A red heart spins and glows in an opening in a toy robot's chest. We want it made from two equal halves, joined for good on a plane through its axis: 200,000 halves a year.

Heights are from the floor, on the heart's axis. Below, it turns together with a steel pin 2 mm thick from 33.6 to 41.6, with a head 3.6 by 0.8 above that; the pin runs in a 2.2 mm hole in the chest, which ends at 37.8. Above, it runs in a collar of 9.3 mm bore, from 70.1 to 80.5. It is driven by a slot 6 mm wide, between 81.3 and 84.8. A light pipe of 3.3 mm comes down the axis from 84.4 to 57, with a collar 4.3 across from 68 to 69.2 that must be held.

Between 46 and 70 the heart may sweep a radius of 20 mm; below that the opening narrows, to a radius of 14 mm at 40 and 8 mm at 38. The drive gives at most 6.4 N·mm. A child may pull the heart forward with 90 N at height 56.

Light has to come through the wall, and children will pull at it, so the material is translucent red polycarbonate, injection moulded with a wall of about 1.8 mm.

Each half is a hollow cushion 36.6 mm wide and 16.5 deep, which sweeps a radius of 18.3. One pin and one hole, mirrored about the axis, let two equal pieces locate each other face to face before they are welded.

With flat faces at the seam, an ultrasonic weld would have no ridge to start it, and the heart could come open and shed its steel pin. So the seam face to the right of the axis is lowered by 0.1 mm up to height 81, except round the locating pin, and has a ridge 0.7 mm wide and 0.45 mm high along the middle of its wall. Two equal halves then have a ridge all round. The ridge narrows to 0.2 mm, so its section is (0.7 + 0.2) / 2 × 0.45 = 0.20 mm²; as it melts it fills the lowered layer, 0.1 × 1.8 = 0.18 mm², and the halves close to size. The tongue above 81 stays flat: its wall is only 0.95 mm, and melt would run out into the light pipe's bore and on to the tongue's sides.

Half a hub rises from the cleft. Closed, it is a 9 mm journal. Its bore steps in on both sides of the light pipe's collar and traps it. Above the journal the hub becomes a tongue 5.4 mm thick, loose in the 6 mm slot, so small errors in line do no harm.

At the tip the halves close round the steel pin and its head. Of the 90 N pull about 42 N reaches the pin. Over 3.4 mm of its length that is 42 / (2 × 3.4) = 6.2 MPa on average. But the chest bears on the pin at 37.8, which is 2.1 mm below the middle of that length, so at the lower edge it is about 6.2 × (1 + 6 × 2.1 / 3.4) = 29 MPa. That is about half of what polycarbonate yields at, some 60 MPa, so it holds.

The model, in CadQuery:

```python
"""Heart half, lying on its back: Y is the height above the floor, X = 0 is the heart's axis, and Z runs forward from the seam."""

from math import cos, radians, sin, tan
import cadquery as cq

THIN = 1.8
RIB_DRAFT = 0.6
DIRECTOR_W, DIRECTOR_H, DIRECTOR_TIP, MELT = 0.7, 0.45, 0.2, 0.1  # the ridge of an ultrasonic weld, and the layer that it melts to
KEY_FLATS = 5.4
HEART_SIDE, HEART_TIP, HEART_CLEFT = [(4, 39.3), (10.6, 44.2), (16, 51.2), (18.3, 59), (16.2, 65.6), (10, 69), (4, 67.7)], 38.4, 66.2
HEART_Y, HEART_HALF, HEART_PINS = 56, 16.5, (14.6, 58)
GLINTS = [((8.7, 60.9, 9), 5), ((10.1, 55.6, 10.5), 3)]  # centres and radii of two beads on one lobe
HUB_D, HUB_BORE, HUB_SHOULDER, HUB_TOP = 9, 5.4, 81, 84.4
PIPE_D = 3.3
PIPE_COLLAR = (68, 69.2)
PIVOT_D = 2
PIVOT_FOOT = 33.6
PIVOT_L = 8
PIVOT_HEAD = (3.6, 0.8)


def slope(angle):
    return tan(radians(angle))


def post(x, y, d, tip, root):
    """A round boss, or the hole that a core pin leaves: d across at the tip, wider toward the root."""
    length = root - tip
    return cq.Workplane(obj=cq.Solid.makeCone(d / 2, d / 2 + length * slope(RIB_DRAFT), length, cq.Vector(x, y, tip)))


def rib(xs, ys, tip, root):
    """A rib or a pocket that spans xs and ys at its tip, and is wider toward the root."""
    wide, deep, high = xs[1] - xs[0], ys[1] - ys[0], root - tip
    more = high * slope(RIB_DRAFT)
    return cq.Workplane("XZ", origin=(xs[0], ys[1], tip)).wedge(
        wide, high, deep, -more, -more, wide + more, deep + more, centered=False
    )


def about(middle, width):
    return middle - width / 2, middle + width / 2


def turned(profile):
    """A round shape on the Y axis from (y, radius) points. Its seam lies on the parting."""
    points = [(profile[0][0], 0), *profile, (profile[-1][0], 0)]
    return cq.Workplane("XY").polyline([(-r, y) for y, r in points]).close().revolve(360, (0, 0, 0), (0, 1, 0))


def steps(start, *lands):
    """The profile of a stepped shaft: from start, each land is (diameter, where it ends)."""
    ends = [start, *(end for _, end in lands)]
    return [(y, d / 2) for (d, _), a, b in zip(lands, ends, ends[1:]) for y in (a, b)]


def heart_body(inset=0.0):
    """Half the heart, as a cushion lofted through its outline."""
    points = [(0, HEART_TIP), *HEART_SIDE, (0, HEART_CLEFT), *((-x, y) for x, y in HEART_SIDE[::-1])]
    wide, high = max(x for x, _ in HEART_SIDE), (max(y for _, y in HEART_SIDE) - HEART_TIP) / 2
    rims = []
    for angle in (-8 * bool(inset), 14, 28, 42, 56, 70, 81, 88):
        size = cos(radians(max(angle, 0))) - 0.04 * sin(radians(angle)) * cos(radians(angle))
        across, up = size * (1 - 1.05 * inset / wide), size * (1 - 1.25 * inset / high)
        z = (HEART_HALF - inset) * sin(radians(angle))
        rim = cq.Edge.makeSpline(
            [cq.Vector(x * across, HEART_Y + (y - HEART_Y) * up, z) for x, y in points], periodic=True
        )
        rims.append(cq.Wire.assembleEdges([rim]))
    return cq.Workplane(obj=cq.Solid.makeLoft(rims))


def hub_bore():
    """Two collars grip the light pipe's own, and the tongue steadies its end."""
    wide, close, (low, high) = HUB_BORE, PIPE_D + 0.2, PIPE_COLLAR
    return steps(HEART_Y, (wide, low - 1.5), (close, low - 0.05), (wide, high + 0.05), (close, high + 1.5), (wide, HUB_SHOULDER - THIN), (close, HUB_TOP + 1))


def make_heart_half():
    """Two alike are welded face to face; a pin of each enters a hole of the other. The hollow hub holds the light pipe, and ends in a tongue."""
    x, y = HEART_PINS
    pivot_top = PIVOT_FOOT + PIVOT_L
    room = (
        heart_body(THIN)
        .cut(post(-x, y, 4.2, 0, HEART_HALF))
        .cut(post(x, y, 4.2, 0, HEART_HALF))
        .cut(rib(about(0, PIVOT_HEAD[0] + 2.4), (HEART_TIP, pivot_top + 2.2), 0, HEART_HALF))
    )

    heart = heart_body()
    for place, size in GLINTS:
        heart = heart.union(cq.Workplane("XZ", origin=place).sphere(size))
    shoulder = cq.Workplane("XZ", origin=(0, HUB_SHOULDER, 0))
    tongue = (
        shoulder.circle((HUB_D - 0.4) / 2).extrude(HUB_SHOULDER - HUB_TOP)
        .intersect(cq.Workplane("XZ", origin=(0, HUB_SHOULDER, 0)).rect(KEY_FLATS, 2 * HUB_D).extrude(HUB_SHOULDER - HUB_TOP))
    )
    front = cq.Workplane("XY").box(100, 200, 50, centered=(True, True, False))  # what lies before the seam
    return (
        heart
        .union(turned(steps(HEART_CLEFT - 3, (HUB_D, HUB_SHOULDER))))
        .union(turned(steps(HEART_TIP - 0.2, (5.4, pivot_top))))
        .union(tongue)
        .intersect(front)
        .cut(room)
        .cut(turned(hub_bore()))
        .cut(turned(steps(PIVOT_FOOT, (PIVOT_D, pivot_top), (PIVOT_HEAD[0] + 0.1, pivot_top + PIVOT_HEAD[1] + 0.05))))
        .union(post(x, y, 1.9, -2, 0))
        .cut(cq.Workplane("XY").center(-x, y).circle(2.1 / 2).extrude(3))
    )


def director(path):
    """The ridge along a path in the seam that starts an ultrasonic weld; it melts away as the halves close."""
    along = path.tangentAt(0)
    start = cq.Plane(origin=path.positionAt(0), xDir=along.cross(cq.Vector(0, 0, 1)), normal=along)
    corners = [(-DIRECTOR_W / 2, 0), (DIRECTOR_W / 2, 0), (DIRECTOR_TIP / 2, DIRECTOR_H), (-DIRECTOR_TIP / 2, DIRECTOR_H)]
    return cq.Workplane(start).polyline(corners).close().sweep(path)


def heart_melt():
    """The layer of the seam that a half's ridge fills as it melts."""
    layer = cq.Workplane("XY", origin=(0, PIVOT_FOOT, 0)).box(
        2 * HEART_HALF, HUB_SHOULDER - PIVOT_FOOT, MELT, centered=False
    )
    return layer.cut(cq.Workplane("XY").center(*HEART_PINS).circle(3 / 2).extrude(MELT))


def make_heart_blank():
    """A half as moulded: it has the ridge on its right side, so that the two make a ridge all round."""
    half = make_heart_half()
    seam = [edge for edge in half.edges().vals() if edge.Center().x > 0 and abs(edge.Center().z) < 0.01]
    lobe = max(seam, key=lambda edge: edge.Length())
    up = cq.Vector(0, 0, 1 if lobe.positionAt(0).y > lobe.positionAt(1).y else -1)
    middle = [lobe.positionAt(k / 20) + lobe.tangentAt(k / 20).cross(up) * (THIN / 2) for k in range(21)]
    hub_x, pivot_x = (HUB_D + HUB_BORE) / 4, PIVOT_D / 2 + 0.9
    paths = [
        cq.Edge.makeSpline(middle),
        cq.Edge.makeLine(cq.Vector(hub_x, PIPE_COLLAR[0], 0), cq.Vector(hub_x, HUB_SHOULDER - 0.5, 0)),
        cq.Edge.makeLine(cq.Vector(pivot_x, HEART_TIP + 0.2, 0), cq.Vector(pivot_x, PIVOT_FOOT + PIVOT_L - 0.3, 0)),
    ]
    blank = half.cut(heart_melt())
    for path in paths:
        blank = blank.union(director(path).translate((0, 0, MELT)))
    return blank


result = make_heart_blank()
```
